A swivel joins a handcuff's lock case to its chain and lets the cuff turn without limit. Datum: the case's end face on the swivel axis, y = 0, outward positive.
- The case is 8.2 mm thick: two 2 mm plates, 4.2 mm apart, over a spacer with a notch 4.5 mm wide leading in.
- Behind the notch is a pocket from y = −5.75 to −3.05, 8.8 mm wide and open through both plates. Its outer wall takes the pull. Nothing may stand out of the plates.
- Chain link: 3.4 mm wire with a 3.8 mm weld, 6.1 mm inside width. It must swing freely and bear no further out than y = 10.5.
- Pull: 2,200 N along the axis; smaller jerks come from the side.
- Sweat, rain and rubbing.
- 200,000 a year, laid in before the case is closed.

The plates limit the neck to 4 mm. Along the axis it sees 2,200 / 12.6 = 175 MPa. Square to the axis it begins to bend at about 1,000 N by estimate, so it needs a strong steel: 42CrMo4 at 46 HRC.

The head is a disc, 7.8 mm across and 2.2 mm long. It is wider than the gap, so it bears on the spacer beside the notch and on both plates, yet stays 0.2 mm inside their outer faces. A collar of 8.2 mm, 0.35 mm off the case, keeps the swivel from being pushed in.

From the collar the body flares into a flat eye, 11.6 mm across and 3.5 mm thick. The 5.2 mm bore passes the link and its weld, and 1.55 mm rounded edges let the link roll instead of digging in.

Round neck, flared body and rounded eye would take several machining set-ups. Metal injection moulding makes them in one piece, which is then hardened and nickel plated.

The model, in FreeCAD:

```python
"""Swivel. Origin in the eye, shank along -y; the knob is trapped behind the spacer's notch and shows in the windows."""

import FreeCAD as App
import Part
from FreeCAD import Vector

END_R = 0.5
CASE_R = 86.2
EYE_Y, EYE_D, EYE_BORE, EYE_T, EYE_EDGE_R = 93.7, 11.6, 5.2, 3.5, 1.55
COLLAR_D, COLLAR_H, KNOB_Y, KNOB_D, KNOB_L = 8.2, 1.1, 82, 7.8, 2.2
FLARE = [(COLLAR_H, COLLAR_D, COLLAR_D), (2.2, 8.1, 5.3), (4, 9, 3)]  # height, width, thickness: from collar to eye
NECK_D = 4
NECK_R = 0.2
END_PLAY = 0.35


def circles(shape):
    return [edge for edge in shape.Edges if isinstance(edge.Curve, Part.Circle)]


def round_corners(shape, radius, *places):
    edges = [
        edge
        for edge in circles(shape)
        if any(abs(edge.Curve.Radius - r) < 1e-5 and abs(edge.Curve.Center.y - y) < 1e-5 for r, y in places)
    ]
    return shape.makeFillet(radius, edges)


def shank_cylinder(diameter, start, end):
    return Part.makeCylinder(diameter / 2, end - start, Vector(0, start, 0), Vector(0, 1, 0))


collar, knob = CASE_R + END_PLAY - EYE_Y, KNOB_Y - EYE_Y
eye = Part.makeCylinder(EYE_D / 2, EYE_T, Vector(0, 0, -EYE_T / 2))
eye = eye.cut(Part.makeCylinder(EYE_BORE / 2, EYE_T + 2, Vector(0, 0, -EYE_T / 2 - 1)))
eye = eye.makeFillet(EYE_EDGE_R, circles(eye))

sections = []
for height, width, thickness in FLARE:
    section = Part.Wire(Part.Ellipse(Vector(0, 0, 0), width / 2, thickness / 2).toShape())
    section.Placement = App.Placement(Vector(0, collar + height, 0), App.Rotation(Vector(1, 0, 0), 90))
    sections.append(section)
flare = Part.makeLoft(sections, True, False, False, 8)

shank = shank_cylinder(KNOB_D, knob - KNOB_L / 2, knob + KNOB_L / 2)
shank = shank.fuse(shank_cylinder(NECK_D, knob + KNOB_L / 2, collar))
shank = shank.fuse(shank_cylinder(COLLAR_D, collar, collar + COLLAR_H))
shank = round_corners(shank, END_R, (KNOB_D / 2, knob - KNOB_L / 2), (KNOB_D / 2, knob + KNOB_L / 2), (COLLAR_D / 2, collar), (NECK_D / 2, collar))
shank = round_corners(shank, NECK_R, (NECK_D / 2, knob + KNOB_L / 2))

result = flare.fuse(shank).fuse(eye).removeSplitter()
Part.show(result)
```
